- Turns a sensing magnet once for every nine turns of a motor, so that the controller can tell which of the nine it is in. These lie 40° apart at the wheel.
- Distances run rearward from the joint's mounting face.
- Pinion on the motor: 12 teeth, module 0.3, 20°, shift +0.4, thinned 0.02 mm, from 28.2 to 30.6 mm; centres 18 mm apart.
- Bearing: 3 × 8 × 3 mm, from 30.5 to 33.5 mm, in a boss 11 mm across that starts level with it.
- Magnet holder: 2 mm bore, 1.7 mm deep, set against the bearing's rear face.
- The rotor turns in front, ending at 28.2 mm.
- 216 rpm, no load but friction. Centre distance may vary by 0.1 mm.
- 1,500 a year.

Nine turns to one against a 12-tooth pinion means 108 teeth. The gears must never jam, while play hardly matters. So the wheel is cut deep, with a shift of −0.55 and teeth thinned by 0.06 mm, which lets the centres close by 0.12 mm. The play comes to about 0.11 mm at 16.2 mm radius, or 24 arcmin, small against 40°.

The toothed disc is 1.2 mm thick and sits 0.7 mm behind the rotor and 0.4 mm in front of the boss. Its spindle is part of it: a 4.2 mm collar against the bearing's inner ring, a 3 mm journal with a light press, and a 1.96 mm stub for the magnet holder.

I turn disc and spindle in one holding from 7075-T6, so the teeth run true, then hob the disc. Aluminium is light and does not disturb the magnet.

CAD program (build123d, mm):

```python
"""Encoder wheel, built about its own axis (z), with z = 0 level with the joint's mounting face and the rear toward -z."""

from collections import namedtuple
from math import acos, cos, hypot, pi, radians, sin, tan
from build123d import *

JOURNAL = 0.006
BOND = 0.04
Bearing = namedtuple("Bearing", "bore outside width inner outer front")
MAIN = Bearing(40, 52, 7, 43.4, 49, 0.5)  # 6808-ZZ
TAIL = Bearing(40, 50, 6, 43.3, 46.8, -18.2)  # 6708-ZZ
NOSE = Bearing(5, 16, 5, 7.6, 12.2, 0.5)  # 625-ZZ
REAR = Bearing(10, 19, 5, 12.9, 16.6, -19.6)  # 6800-ZZ
SMALL = Bearing(3, 8, 3, 4.5, 6.8, -30.5)  # MR83-ZZ
MAIN_BACK, TAIL_BACK, NOSE_BACK, REAR_BACK, SMALL_BACK = (b.front - b.width for b in (MAIN, TAIL, NOSE, REAR, SMALL))
Gear = namedtuple("Gear", "module teeth shift backlash")
PRESSURE_ANGLE = 20
WHEEL = Gear(0.3, 108, -0.55, 0.06)
WHEEL_FRONT = -28.9
WHEEL_BACK = -30.1
STUB_D = 2
STUB_L = 1.5
CUP_NOSE_D = 4.2


def tip_d(gear):
    return gear.module * (gear.teeth + 2 + 2 * gear.shift)


def polar(r, angle):
    return r * cos(radians(angle)), r * sin(radians(angle))


STUB = [(STUB_D - BOND, SMALL_BACK - STUB_L, 0.2), (STUB_D - BOND, SMALL_BACK)]
WHEEL_OUTSIDE = [*STUB, (SMALL.bore + JOURNAL, SMALL_BACK, 0.15), (SMALL.bore + JOURNAL, SMALL.front), (CUP_NOSE_D, SMALL.front), (CUP_NOSE_D, WHEEL_BACK),
                 (tip_d(WHEEL), WHEEL_BACK), (tip_d(WHEEL), WHEEL_FRONT)]


def chamfered(outline):
    """The corners (diameter, z) of a closed turned outline, with its chamfers worked in."""
    corners = []
    for k, (d, z, *chamfer_) in enumerate(outline):
        if not chamfer_:
            corners.append((d, z))
            continue
        for d2, z2, *_ in (outline[k - 1], outline[(k + 1) % len(outline)]):
            share = chamfer_[0] / hypot((d2 - d) / 2, z2 - z)
            corners.append((d + (d2 - d) * share, z + (z2 - z) * share))
    return corners


def half_section(outline):
    with BuildSketch(Plane.XZ) as sketch:
        Polygon(*[(d / 2, z) for d, z in chamfered(outline)], align=None)
    return sketch.sketch


def flanks(gear, addendum=1.0, dedendum=1.25, thinner=None):
    """For each tooth, the first on +x: its rising and its falling involute flank, as points."""
    m, n, alpha = gear.module, gear.teeth, radians(PRESSURE_ANGLE)
    pitch = m * n / 2
    base, tip, root = pitch * cos(alpha), pitch + m * (gear.shift + addendum), pitch + m * (gear.shift - dedendum)
    thick = m * (pi / 2 + 2 * gear.shift * tan(alpha)) - (gear.backlash if thinner is None else thinner)
    first, last = tan(acos(base / max(base, root))), tan(acos(base / tip))
    radii = [root] * (root < base) + [base * hypot(1, first + (last - first) * k / 4) for k in range(5)]

    def half(r):
        at = acos(min(base / r, 1))
        return (thick / (2 * pitch) + tan(alpha) - alpha - tan(at) + at) * 180 / pi

    return [([polar(r, k * 360 / n - half(r)) for r in radii], [polar(r, k * 360 / n + half(r)) for r in radii[::-1]]) for k in range(n)]


def toothed(teeth):
    """The face inside a row of flanks."""
    edges = []
    for (up, down), (following, _) in zip(teeth, teeth[1:] + teeth[:1]):
        for flank in (up, down[::-1]):
            edges.append(Edge.make_spline([Vector(p) for p in flank[-5:]]))
            if len(flank) > 5:
                edges.append(Edge.make_line(*flank[:2]))
        for a, b in ((up[-1], down[0]), (down[-1], following[0])):
            edges.append(Edge.make_three_point_arc(a, (Vector(a) + Vector(b)).normalized() * hypot(*a), b))
    face = Face(Wire(edges))
    return face if face.normal_at().Z > 0 else -face


def front(z):
    return Plane.XY.offset(z)


with BuildPart() as wheel:
    revolve(half_section([(0, SMALL_BACK - STUB_L), *WHEEL_OUTSIDE, (0, WHEEL_FRONT)]), Axis.Z)
    with BuildSketch(front(WHEEL_FRONT)):
        Circle(tip_d(WHEEL))
        add(toothed(flanks(WHEEL, 1.1)), mode=Mode.SUBTRACT)
    extrude(amount=WHEEL_BACK - WHEEL_FRONT, mode=Mode.SUBTRACT)

result = wheel.part
```
